This is the right wall and leg of a pet feeder 300 mm wide. Data: y from the front face, z from the floor.

- M5 screws pass through the wall into inner panels at (y, z) 49, 57.5; 164.8, 78.2; 45.4, 299; 145.3, 166.4.
- Front and back panels lie inside, their outer faces at y 1.1 and 243.9, with nut heads 0.3 proud. Their M5 screws are 8.5 in from the wall's outside: front z 64, 378, 498; rear z 150, 315, 480.
- Lid pivot: M5 rivet nut, hole 7, at 7, 508.5. The lid's underside turns round it at a radius of 15.
- Latch: 3.2 rivets at 122.5, 468 and 486.
- Handle: pocket 100 × 28 centred at 122.5, 386, with barbs 0.8 proud above and below. It may lift 165 N.
- Window, bonded inside: 30 × 306, centred at 202, 300, lap 8.
- Edge trim, y 30 to 240, stands 6 over its edge; its top must reach z 524.8.
- Beside the feeding opening, stay within 18 of the outside.
- Damp porch; food inside. 4,000 a year.

One folded sheet can be wall, leg and frame at once. I use 0.76 galvanised steel, laser-cut, folded and powder-coated.

Flanges of 15 turn inward at front and rear. They take the panel screws, stay out of the opening and stiffen the wall. The foot turns in by 15 too, with an 8 mm upturned lip, so the feeder stands on a flat band and not on a cut edge.

Screw holes are 6 for M5, to take up the scatter of the bends. The rim is notched to z 518.8 for the trim. At the front the top corner is cut back to z 521: a square corner at 523 would be 16.1 from the pivot, in the way of a lid that turns at 15.

The handle's cut-out is 101 × 28.5, so the barbs still catch about 0.5 a side. Its corners have a radius of 3.5, because the lifting load peaks there. I estimate yield near 180 N, to be tested.

The part in FreeCAD (millimetres):

```python
"""Right side."""

from math import cos, radians, sin
import FreeCAD as App
import Part
from FreeCAD import Vector

T, R = 0.76, 0.8
FLANGE = 15
RELIEF = 2  # a flange ends this far from the outside of the next one
M5_HOLE, M3_HOLE = 6, 3.4  # clearance holes; those for M5 take up the scatter of the bends
NUT_HOLE = 7
NUT_HEAD = 0.3
INSET = T + NUT_HEAD  # from the outside of the body to the outside of an inner panel
WIDTH, DEPTH, HEIGHT = 300, 245, 523
MID = DEPTH / 2
SCREW_X = 141.5
FRONT_SCREWS = (378, 498)
CORNER_TOP = HEIGHT - 2
FOOT_LIP = 8
BACK_SCREWS = (150, 315, 480)
SLOT_W, SLOT_H, SLOT_R, SLOT_Y, SLOT_Z = 14, 290, 4, 202, 300
TROUGH_Z = 50
LIP_SCREW = 14
KNEE, RAMP_ANGLE, TROUGH_SCREW = 124, 26, 49
BAFFLE_Z, BAFFLE_ANGLE, BAFFLE_SCREWS = 344, 53, (62, 228)
LID_GAP = 0.5  # the latched lid rests on its seals, this far over the steel rims
PIVOT_Y, PIVOT_DROP = 7, 15
PIVOT_Z = HEIGHT + LID_GAP - PIVOT_DROP
SEAL_Y = 30
SEAL_L = 210
SEAL_CROWN = 6
SQUEEZE = 1.3
RIM_Z = HEIGHT + LID_GAP + SQUEEZE - SEAL_CROWN
PIN_Z = 490
BASE_RIVETS = (4, 22)
GRIP_Z = 390
POCKET_L = 100
POCKET_H = 28
POCKET_UP = -4
CUTOUT_L, CUTOUT_H, CUTOUT_R = POCKET_L + 1, POCKET_H + 0.5, 3.5

X, Y, Z = Vector(1, 0, 0), Vector(0, 1, 0), Vector(0, 0, 1)


def fillet(shape, r, along, toward=Vector(0, 0, 0)):
    """Round the edges along one direction: the furthest toward another, or all of them."""
    edges = [e for e in shape.Edges if e.tangentAt(e.FirstParameter).cross(along).Length < 1e-6]
    far = max(e.CenterOfMass.dot(toward) for e in edges)
    return shape.makeFillet(r, [e for e in edges if e.CenterOfMass.dot(toward) > far - 1e-4])


def flange_screw(y, z, angle, along):
    """Where a screw in the side flange of a sloping panel meets the side: y, z."""
    a = radians(angle)
    up = FLANGE / 2
    return y + along * cos(a) - up * sin(a), z + along * sin(a) + up * cos(a)


def rounded(width, height, r, y, z):
    """Rounded opening in the side, centred at y, z."""
    opening = Part.makeBox(T, width, height, Vector(-T, y - width / 2, z - height / 2))
    return fillet(opening, r, X)


def holes(points, d):
    """Drills for the side panel, at y, z."""
    return [Part.makeCylinder(d / 2, FLANGE / 2, Vector(0, y, z), -X) for y, z in points]


# side panel with its front and rear flanges
inside = Part.makeBox(FLANGE, DEPTH - 2 * T, HEIGHT, Vector(-FLANGE - T, T, 0))
inside = fillet(inside, R, Z, X)
side = Part.makeBox(FLANGE, DEPTH, HEIGHT - RELIEF, Vector(-FLANGE, 0, RELIEF))
side = fillet(side, R + T, Z, X).cut(inside)

# cut back round the pivot
corner = Part.Face(Part.makePolygon([
    Vector(0, 0, CORNER_TOP),
    Vector(0, RELIEF, CORNER_TOP),
    Vector(0, PIVOT_Y, HEIGHT),
    Vector(0, 0, HEIGHT),
    Vector(0, 0, CORNER_TOP),
])).extrude(Vector(-FLANGE, 0, 0))
side = fillet(side.cut(corner), 1.5, Y, -X)

# foot flange with its lip
foot_inside = Part.makeBox(FLANGE - 2 * T, DEPTH, FLANGE, Vector(-FLANGE + T, 0, T))
foot_inside = fillet(foot_inside, R, Y, -Z)
over_lip = Part.makeBox(FLANGE / 2, DEPTH, FLANGE, Vector(-FLANGE, 0, FOOT_LIP))
foot = Part.makeBox(FLANGE, DEPTH - 2 * RELIEF, FLANGE, Vector(-FLANGE, RELIEF, 0))
foot = fillet(foot, R + T, Y, -Z).cut(foot_inside).cut(over_lip)
side = side.fuse(foot).removeSplitter()

# notch for the seal
notch = Part.makeBox(T, SEAL_L, SEAL_CROWN, Vector(-T, SEAL_Y, RIM_Z))
side = (
    side
    .cut(rounded(CUTOUT_L, CUTOUT_H, CUTOUT_R, MID, GRIP_Z + POCKET_UP))
    .cut(notch)
    .cut(rounded(SLOT_W, SLOT_H, SLOT_R, SLOT_Y, SLOT_Z))
)

# holes in the panel
panel_screws = [
    flange_screw(0, TROUGH_Z, 0, TROUGH_SCREW),
    flange_screw(KNEE, TROUGH_Z, RAMP_ANGLE, TROUGH_SCREW),
    *[flange_screw(2 * INSET, BAFFLE_Z, -BAFFLE_ANGLE, s) for s in BAFFLE_SCREWS],
]
side = (
    side
    .cut(holes(panel_screws, M5_HOLE))
    .cut(holes([(PIVOT_Y, PIVOT_Z)], NUT_HOLE))
    .cut(holes([(MID, PIN_Z - y) for y in BASE_RIVETS], M3_HOLE))
)

# holes in the front and rear flanges
flange_x = SCREW_X - WIDTH / 2
front_holes = [
    Part.makeCylinder(M5_HOLE / 2, FLANGE / 2, Vector(flange_x, 0, z), Y)
    for z in (TROUGH_Z + LIP_SCREW, *FRONT_SCREWS)
]
back_holes = [
    Part.makeCylinder(M5_HOLE / 2, FLANGE / 2, Vector(flange_x, DEPTH, z), -Y)
    for z in BACK_SCREWS
]
result = side.cut(front_holes).cut(back_holes).removeSplitter()
Part.show(result)
```
